- Head of a walking solar toy. It holds the solar panel toward the sky, and comes off by hand.
- Datum: the jaw hinge, x rearward, z up, y from the middle plane.
- Panel: 43 × 25.6 × 2.5 mm, laid on two foam strips 1 mm thick. Its two 0.6 mm leads are already soldered to a motor, 7 × 12 mm, that belongs in the body below.
- Neck: round pegs of 2.6 mm at x 6.6, z 15.9, from y 7.2 to 11.0 on both sides. The neck's top is level at z 19.0 from x 1.7 to 6.6, then falls at 35 degrees to the rear.
- Front support: a level lip, z 5.4 to 6.9, 12.4 mm wide, front edge at x −11.9.
- Clear of what moves below: the jaw turns about the datum, its cheeks reaching up to 9 mm from it. The legs' round tips, with the pins and eyes on them up to 5.8 mm across and from y 16.5 to 24.0 on both sides, swing between x 11.8, z 3.3 and x 6.9, z 10.2.
- For the kit's other builds: two tubes, open below at z 6.0, bore 2.6 mm, at x −14.4, y 9.3 on both sides.
- The toy tips forward easily: keep head and panel to about 10 g.
- Limits: 30 mm to each side, z 38, x −50. Sunny windowsills, 60 °C.
- 200,000 a year; moulds without slides.

The panel sets the size: its bed is 43.8 × 26.4 mm, tilted by 5 degrees. Ledges under its ends stand 0.3 mm lower than the foam, so that it can be pressed onto the adhesive. Three windows in the deck save weight, and the rear one, 10.2 × 10.8 mm, lets the wired motor through. Small clips pinch the leads.

To keep the front light, the skin is 1.2 mm. ABS takes the snaps and the warmth, and the head is moulded in one piece, parted along its lower edge.

Two pronged clips close on the neck pegs, and ribs sit on the neck's top. In front, two ribs rest on the lip and a hook between them snaps under it. The hook is 13 mm long and about 1.5 thick and bends 0.7 mm: 1.5 × 1.5 × 0.7 / 13² is about 0.9 % strain. Lifting the back and sliding forward frees it.

Clips and hook have barbs that a straight pull can't release. Openings in the deck above them let pins of the mould form those faces.

The model, in build123d:

```python
"""Head, drawn from the jaw hinge.

The gearbox is the body below, and its nose is the neck. Its points are given as it lies level, from its crank shaft; only its lip is given from the jaw hinge, as the toy stands.
"""

import functools
import math
from build123d import *

SKIN = 1.2
LEAN, CORE_LEAN = math.tan(math.radians(1)), math.tan(math.radians(0.6))  # draft on walls, and on bosses, ribs and bores
PRESS = 0.05
LEAD_IN = 0.3
CLIP_T, CLIP_BARB, ROOT_R = (1.25, 0.8), 0.35, 0.5  # prongs of the neck clips, at root and tip: they bend 0.3, which is 1.6 % strain
SLOPE = 35  # the gearbox rises toward the head
JAW_POST = (-30.8, 0)  # on the gearbox
LEAD_D = 0.6
NOSE_OUTLINE = [(-31, -3.6, 0), (-21, 12, 0), (-21, 19.4, 0), (-36.3, 19.4, 0.8), (-40.3, 16.6, 0.8), (-40.3, 0.9, 1.5)]
NECK_PEG_AT = (-34.5, 16.8)
NECK_PEG_D = 2.6
LIP_X = (-11.9, -6)
LIP_Z = (5.4, 6.9)
PRONG_T = 1.2
GROOVE_DEPTH = 0.3
HEAD_ROWS = [  # height; x of the snout, its corner (x, y), y at the crease, rear corner (x, y)
    (2.5, -35.7, (-33.4, 17.2), 20.4, (17.6, 16.8)), (11, -35.3, (-33, 16.6), 20.0, (16.9, 16.5)),
    (20, -33.6, (-31.5, 15.3), 19.5, (15.9, 16.1)), (27, -31, (-29, 13.8), 19.1, (15, 15.8))]
HEAD_CREASE_X, HEAD_SIDE_BOW, HEAD_BACK_BOW, HEAD_CORNER_R, HEAD_EDGE_R = -21, 0.9, 1.1, 2.0, 0.9
BEVEL_ROWS = [(-38, 11), (-21, 14.6), (-4, 16), (20, 15.8)]  # x, height at which the bevel leaves the side
BEVEL_Y, BEVEL_RUN, BEVEL_BOW = 19.6, 0.56, 0.55
HEAD_TOP = [(-38, 0, 0), (21, 0, 0), (21, 23.2, 0, 0.9), (-9.6, 25.3, 0.8), (-11.8, 23.2, 0.6, 0.35), (-38, 19.2, 0)]
HEAD_RIM = [(-40, 3.3), (-17.2, 4.2), (-16, 6.1), (-15, 6.1), (-14, 4.8), (-11.4, 4.7), (-6.6, 8.5), (0.6, 9.1), (5.4, 15.2),
            (7.4, 16), (12, 14.4), (22, 14.8)]
PANEL_AT, PANEL_SLOPE = (-8.2, 21), 5  # the middle of its back
PANEL_L = 43
PANEL_W = 25.6
PANEL_PLAY = 0.4
EYE_AT = (-8, 17.75, 20.3)
EYE_TILT = 30
EYE_DEPTH = 0.3
EYE_OUTLINE = [(-2, -3.2, 0.3), (2, -3.2, 0.3), (3.1, 0.5, 0.3), (0, 3.9, 0.3), (-3.1, 0.5, 0.3)]
NOSE_AT, NOSE_TILT, NOSE_FACET = (-33.5, 18.4), 27, [(-4.2, -3.4), (4.2, -3.4), (7, 3.4), (-7, 3.4)]
CHEEK_GROOVE = [(-5, 19.55, 7.5), (-5.8, 18.95, 18)]
FOAM_SIZE = (19, 5, 1)
HEAD_WINDOWS = [(-14.2, (10.8, 21.4)), (3.9, (8.2, 13.2)), (14.9, (10.2, 10.8))]  # middle, size; the motor passes the third
LEDGE_L, FOAM_SQUEEZE = 1.6, 0.3  # the ledges stop the panel only after it has been pressed this far into the foam
HEAD_TUBE_AT, HEAD_TUBE_D, HEAD_TUBE_BORE, HEAD_TUBE_Z = (-14.4, 9.3), 4.6, 2.6, 6
HEAD_RIB_T, HEAD_RIB_Z, HEAD_CROSS_RIB_X = 1.3, 14, 0.8
BROW_CORE = (-16, 20, 14.6)  # grooves under the brows, along the panel: from, to, inner face
CLIP_Y, SADDLE_Y = (7.5, 10.7), (5.7, 6.9)
REST_AT, REST_SIZE = (-12.4, 4.6), (4.6, 1.6)  # two ribs that stand on the lip of the gearbox
CATCH_W, CATCH_T, CATCH_BARB, CATCH_TIP, CATCH_WINDOW = 4.4, 1.5, 0.8, 2, 2  # the hook between them, 13 long: 0.9 % strain
WIRE_CLIP_AT, HEAD_NOTCH = (19.2, 2.6), (11, 16.6)  # notch in the back wall: width, height


def sloped(point):
    """A point of the gearbox, as it lies in the standing toy."""
    return Vector(point).rotate(Axis.Z, -SLOPE)


HINGE = sloped(JAW_POST)
NECK_PEG = sloped(NECK_PEG_AT) - HINGE
CATCH = Vector(LIP_X[0] - 0.1, LIP_Z[0] - 0.05)  # the inner corner of the head's hook
PANEL_PLANE = Plane(Pos(PANEL_AT[0], 0, PANEL_AT[1]) * Rot(0, -PANEL_SLOPE, 0))
DECK = PANEL_PLANE.offset(-FOAM_SIZE[2])


def profile(corners, inset=0.0, at=Plane.XY):
    """The face inside an outline, set back by inset, on a plane."""
    rows = [(*c, 0, 0)[:4] for c in corners]
    points = [Vector(x, y) for x, y, _, _ in rows]
    chords = [b - a for a, b in zip(points, points[1:] + points[:1])]
    swings = [math.degrees(2 * math.atan(2 * row[3] / chord.length)) for row, chord in zip(rows, chords)]
    moved, radii = [], []
    for k, point in enumerate(points):
        before = chords[k - 1].normalized().rotate(Axis.Z, 90 + swings[k - 1])
        after = chords[k].normalized().rotate(Axis.Z, 90 - swings[k])
        moved.append(point + (before + after) * (inset / (1 + before.dot(after))))
        radii.append(rows[k][2] and max(rows[k][2] - math.copysign(1, before.cross(after).Z) * inset, 0.2))
    edges = []
    for a, b, swing in zip(moved, moved[1:] + moved[:1], swings):
        middle = (a + b) / 2 + (b - a).rotate(Axis.Z, -90) * (math.tan(math.radians(swing / 2)) / 2)
        edges.append(Edge.make_three_point_arc(a, middle, b) if swing else Edge.make_line(a, b))
    face = Face(Wire(edges))
    for point, radius in zip(moved, radii):
        if radius:
            face = face.fillet_2d(radius, [face.vertices().sort_by_distance(point)[0]])
    return at * face


def through(faces, ruled=True):
    return Solid.make_loft([face.outer_wire() for face in faces], ruled)


def drafted(corners, start, end, inset=0.0, at=Plane.XY, lean=LEAN):
    """An outline raised from start to end; it narrows toward the end."""
    return through([profile(corners, inset, at.offset(start)), profile(corners, inset + lean * abs(end - start), at.offset(end))])


def slab(corners, start, end, at=Plane.XY):
    return Solid.extrude(profile(corners, 0, at.offset(start)), at.z_dir * (end - start))


def post(place, d, start, end, lean=CORE_LEAN):
    """A round boss or hole of diameter d at start; it narrows toward the end."""
    base, length = Plane((*tuple(place)[:2], start), z_dir=(0, 0, end - start)), abs(end - start)
    return Solid.make_cone(d / 2, d / 2 - lean * length, length, base) if lean else Solid.make_cylinder(d / 2, length, base)


def box(x0, x1, y0, y1, radius=0.0):
    (x0, x1), (y0, y1) = sorted((x0, x1)), sorted((y0, y1))
    return [(x0, y0, radius), (x1, y0, radius), (x1, y1, radius), (x0, y1, radius)]


def around(place, size, radius=0.0):
    x, y = tuple(place)[:2]
    return box(x - size[0] / 2, x + size[0] / 2, y - size[1] / 2, y + size[1] / 2, radius)


def paired(corners):
    """An outline, and its mirror image in the X axis."""
    rows = [(*c, 0, 0)[:4] for c in corners]
    return [rows, [(x, -y, radius, rows[k - 1][3]) for k, (x, y, radius, _) in enumerate(rows)][::-1]]


def creases(body, angle):
    """The edges at which two faces meet at more than this angle."""
    normals = {}
    for face in body.faces():
        for edge in face.edges():
            normals.setdefault(edge, []).append(face.normal_at(edge @ 0.5))
    return ShapeList(edge for edge, pair in normals.items() if pair[0].get_angle(pair[-1]) > angle)


def peg_clip(d, face, root):
    """Two tapered prongs along X whose barbs close behind a peg of diameter d at the origin. They leave their wall at face."""
    r, (thick, thin) = d / 2 + 0.05, CLIP_T
    catch, taper, flare = math.sqrt(r**2 - (r - CLIP_BARB) ** 2), -root * LEAN, r + thick + 0.8
    return paired([(root, r + taper), (0, r, 0, -0.08), (catch, r - CLIP_BARB), (catch + 0.25, r - CLIP_BARB), (catch + 1.1, r + 0.1), (catch + 1.1, r + thin - 0.1),
                   (face, r + thick, ROOT_R), (face - 0.3, flare), (root, flare)])


def sideways(corners, half=25):
    """A side outline of the head, carried right across it."""
    return slab(corners, -half, half, Plane.XZ)


def under_head(rise=0.0):
    """All that lies below the head's lower edge."""
    rim = [(x, z + rise) for x, z in HEAD_RIM]
    return [(rim[0][0], -10), (rim[-1][0], -10), *reversed(rim)]


@functools.cache
def head_hull(wall=0.0):
    def level(height, snout, corner, wide, rear):
        bow = corner[0] - snout
        return profile([(corner[0], -corner[1], HEAD_CORNER_R), (HEAD_CREASE_X, -wide, 5, HEAD_SIDE_BOW), (rear[0], -rear[1], HEAD_CORNER_R, HEAD_BACK_BOW),
                        (*rear, HEAD_CORNER_R, HEAD_SIDE_BOW), (HEAD_CREASE_X, wide, 5), (*corner, HEAD_CORNER_R, bow)], wall, Plane.XY.offset(height - bool(wall) * (height < 5)))

    def bevel(x, start):
        low, high = (BEVEL_Y + 4 * BEVEL_RUN, start - 4), (BEVEL_Y - 14 * BEVEL_RUN, start + 14)
        return profile([(-low[0], -5), (low[0], -5), (*low, 0, BEVEL_BOW), high, (-high[0], high[1], 0, BEVEL_BOW), (-low[0], low[1])], wall, Plane.YZ.offset(x))

    with BuildPart() as head:
        loft([level(*row) for row in HEAD_ROWS])
        loft([bevel(*row) for row in BEVEL_ROWS], mode=Mode.INTERSECT)
    return head.part


@functools.cache
def head_room(wall):
    start, end, inner = BROW_CORE
    more = SKIN - wall
    with BuildPart() as room:
        add(slab(box(-50, 50, -30, 30), -30, -wall, DECK))
        for side in (1, -1):
            add(drafted(box(start, end, side * inner, side * 25), -2, FOAM_SIZE[2] + more, -more - 0.3, DECK, 7 * LEAN))
        add(head_hull(wall), mode=Mode.INTERSECT)
    return room.part


def eye_plane(side):
    x, y, z = EYE_AT
    outward = Vector(0, side * math.cos(math.radians(EYE_TILT)), math.sin(math.radians(EYE_TILT)))
    return Plane((x, side * y, z), x_dir=(-side, 0, 0), z_dir=outward).offset(-EYE_DEPTH)


def clip_plane():
    """X points down through the neck peg, Z across the head."""
    return Plane((NECK_PEG.X, 0, NECK_PEG.Y), x_dir=(0, 0, -1), z_dir=(0, 1, 0))


def clip_windows():
    """The openings through which the mould reaches the barbs of the neck clips."""
    r = NECK_PEG_D / 2 + 0.05
    return [drafted(box(NECK_PEG.X - r, NECK_PEG.X + r, side * CLIP_Y[0], side * CLIP_Y[1]), NECK_PEG.Y, 30, lean=-2 * LEAN) for side in (1, -1)]


def catch_window():
    """The opening through which the mould reaches the ledge of the hook."""
    return drafted(box(CATCH.X, CATCH.X + CATCH_WINDOW, -CATCH_W / 2, CATCH_W / 2), CATCH.Y, 30, lean=-CORE_LEAN)


def head_catch():
    """The hook that snaps under the lip of the gearbox. It lets go when the back of the head is lifted and slid forward."""
    top, tip, front, crest = 24, CATCH.Y - CATCH_TIP, CATCH.X - CATCH_T - 0.2, CATCH.X + CATCH_BARB
    ramp = [(front - 1, tip), (CATCH.X - LEAD_IN, tip), (crest, CATCH.Y - LEAD_IN), (crest, top), (front - 1, top)]
    return drafted(box(front, crest + 1, -CATCH_W / 2, CATCH_W / 2), top, tip - 1, lean=CORE_LEAN) & sideways(ramp)


def head_notch():
    return slab(box(HEAD_ROWS[0][4][0] - 3.5, 22, -HEAD_NOTCH[0] / 2, HEAD_NOTCH[0] / 2), 10, HEAD_NOTCH[1])


def head_fittings(side):
    """What hangs under the deck on one side: a tube for the other builds, ribs, and the rest, saddle and clip on the gearbox."""
    top, (x, y) = 24, HEAD_TUBE_AT
    deck = DECK.offset(-SKIN).intersect(Axis((NECK_PEG.X, 0, 0), (0, 0, 1))).Z
    nose = [sloped(corner[:2]) - HINGE for corner in NOSE_OUTLINE[2:5]]
    slope_end = nose[1] + (nose[0] - nose[1]).normalized() * 5
    saddle = [(HEAD_CROSS_RIB_X, nose[2].Y), (nose[1].X, nose[1].Y), (slope_end.X, slope_end.Y), (slope_end.X + 0.2, top), (HEAD_CROSS_RIB_X - 0.1, top)]
    rib = lambda outline, low: drafted(outline, top, low, lean=CORE_LEAN)
    band = lambda ys: drafted(box(-10, 20, side * ys[0], side * ys[1]), top, NECK_PEG.Y - 3, -0.05, lean=CORE_LEAN)
    return [
        post((x, side * y), HEAD_TUBE_D + 0.4, top, HEAD_TUBE_Z),
        rib(around((x, side * (y + 7)), (HEAD_RIB_T, 14)), HEAD_RIB_Z - 2),
        rib(around((HEAD_CROSS_RIB_X, side * (CLIP_Y[0] + 7)), (HEAD_RIB_T, 14)), HEAD_RIB_Z + 2),
        rib(around((REST_AT[0], side * REST_AT[1]), REST_SIZE), LIP_Z[1]),
        sideways(saddle) & band(SADDLE_Y),
        *(slab(prong, -12, 12, clip_plane()) & band(CLIP_Y) for prong in peg_clip(NECK_PEG_D, NECK_PEG.Y - deck, NECK_PEG.Y - top))]


recess = around((0, 0), (PANEL_L + 2 * PANEL_PLAY, PANEL_W + 2 * PANEL_PLAY), 0.8)
facet = Plane((NOSE_AT[0], 0, NOSE_AT[1]), x_dir=(0, -1, 0), z_dir=Vector(-1, 0, 0).rotate(Axis.Y, NOSE_TILT))
steep = 7 * LEAN  # the deck slopes, so its walls lean further
with BuildPart() as head:
    add(head_hull())
    add(sideways(HEAD_TOP), mode=Mode.INTERSECT)
    fillet(creases(head.part, 40).filter_by(lambda edge: edge.center().Z > HEAD_ROWS[1][0]), HEAD_EDGE_R)
    add(slab(NOSE_FACET, 0, 3, facet), mode=Mode.SUBTRACT)
    add(drafted(recess, 0, 9, at=DECK, lean=-steep), mode=Mode.SUBTRACT)  # bed of the panel
    add([drafted(box(way * (PANEL_L / 2 - LEDGE_L), way * (PANEL_L / 2 + 1), 1 - PANEL_W / 2, PANEL_W / 2 - 1), -0.2, FOAM_SIZE[2] - FOAM_SQUEEZE, at=DECK, lean=steep)
         for way in (1, -1)])  # ledges under its ends
    add(head_room(SKIN), mode=Mode.SUBTRACT)
    add([sideways(under_head()), head_notch()], mode=Mode.SUBTRACT)
    add(head_catch() & head_room(SKIN / 2))
    for side in (1, -1):
        vee = [(0, -side * GROOVE_DEPTH), (1.4, side * 0.7), (-1.4, side * 0.7)][::side]
        add(drafted(EYE_OUTLINE, 0, 1, -0.1, eye_plane(side), -1.8), mode=Mode.SUBTRACT)  # eye socket
        add(through([profile(vee, at=Plane((x, side * y, z))) for x, y, z in CHEEK_GROOVE]), mode=Mode.SUBTRACT)
        add([fitting & head_room(SKIN / 2) for fitting in head_fittings(side)])
        add(post((HEAD_TUBE_AT[0], side * HEAD_TUBE_AT[1]), HEAD_TUBE_BORE, HEAD_TUBE_Z, 24) & head_room(SKIN), mode=Mode.SUBTRACT)
    add([*(slab(around((0, 0), size, 0.6), -2.2, 2, Plane(DECK.from_local_coords((x, 0)))) for x, size in HEAD_WINDOWS), *clip_windows(), catch_window()], mode=Mode.SUBTRACT)
    add([drafted(around((WIRE_CLIP_AT[0], side * WIRE_CLIP_AT[1] + way * (LEAD_D - PRESS + PRONG_T) / 2), (3, PRONG_T)), 0, -SKIN, at=DECK, lean=CORE_LEAN)
         for side in (1, -1) for way in (1, -1)])  # clips that pinch the leads

result = head.part
```
